A robot's frame has a compartment for electronics, with an opening of 208 × 100 mm in a milled face of about 240 × 122 mm. What is needed is its lid, which also carries two circuit boards on 10 mm M3 posts, so that they come out with it. From the opening's centre, the frame has M6 threads at (±112, ±42). One board has its posts at x = −95 and 19, the other at x = 35 and 95, all at y = ±39. Six push buttons on the second board, at x = 47, 65 and 83 and y = ±9, are pressed from outside through rubber boots that fit 10 mm holes. A 1 mm rubber gasket keeps out dust and splashes. Build rate: 1,500 a year.

Boards, buttons and gasket all ask for a flat plate, so this is one laser cut in mild steel, tumbled and painted. I choose 3.04 mm: a thumb on a button does not flex it noticeably.

It is not stiff enough for a 1 mm gasket of solid rubber, though. To squeeze solid rubber by a fifth takes about 0.5 MPa, or 11 N/mm on the two long rims together, and that would bow the lid by 6 mm over the 224 mm between screws. Such a gasket is pressed near the screws and lies loose midway, where dust and splashes can pass. So I ask the gasket's designer to make it of soft closed-cell sponge rubber instead, 3 mm thick, with a 2 mm steel spacer of 10 mm diameter round each screw. At about 0.05 MPa the lid then bows by 0.6 mm at most, and the sponge, squeezed by 1 mm at the screws, keeps at least 0.4 mm of squeeze midway. The spacers leave 3 mm of sponge on either side in the end rims, and M6 × 12 screws still reach 7 mm into the frame.

The outline is 240 × 122 mm with 14 mm corners, the size of the milled face. That leaves a sealing rim 16 mm wide at the ends and 11 mm along the sides. The four 7 mm screw holes lie in the end rims, outside the opening, so none of these four screws leads into the compartment.

Eight holes of 3.4 mm take the M3 screws of the posts, and six of 10 mm take the button boots. All the holes are cut in one setting, which keeps the buttons in line with their boots.

CAD program (CadQuery, mm):

```python
"""Board cover."""

import cadquery as cq


def shifted(spots, centre):
    return [(centre[0] + u, centre[1] + v) for u, v in spots]


SHEET = 3.04
BOX_SCREWS = [(u, v) for u in (-112, 112) for v in (-42, 42)]
MEASURING_BOARD, MEASURING_AT = (124, 88), (-38, 0)
BRAKE_BOARD, BRAKE_AT = (70, 88), (65, 0)
BUTTONS, BUTTON_HOLE = [(u, v) for v in (9, -9) for u in (-18, 0, 18)], 10


def board_holes(size):
    return [(u * (size[0] / 2 - 5), v * (size[1] / 2 - 5)) for u in (-1, 1) for v in (-1, 1)]


BOARD_POSTS = shifted(board_holes(MEASURING_BOARD), MEASURING_AT) + shifted(board_holes(BRAKE_BOARD), BRAKE_AT)

result = (
    cq.Workplane("XY")
    .rect(240, 122)
    .extrude(SHEET)
    .edges("|Z")
    .fillet(14)
    .faces(">Z")
    .workplane(origin=(0, 0, SHEET))
    .pushPoints(BOX_SCREWS)
    .hole(7)
    .pushPoints(BOARD_POSTS)
    .hole(3.4)
    .pushPoints(shifted(BUTTONS, BRAKE_AT))
    .hole(BUTTON_HOLE)
)
```
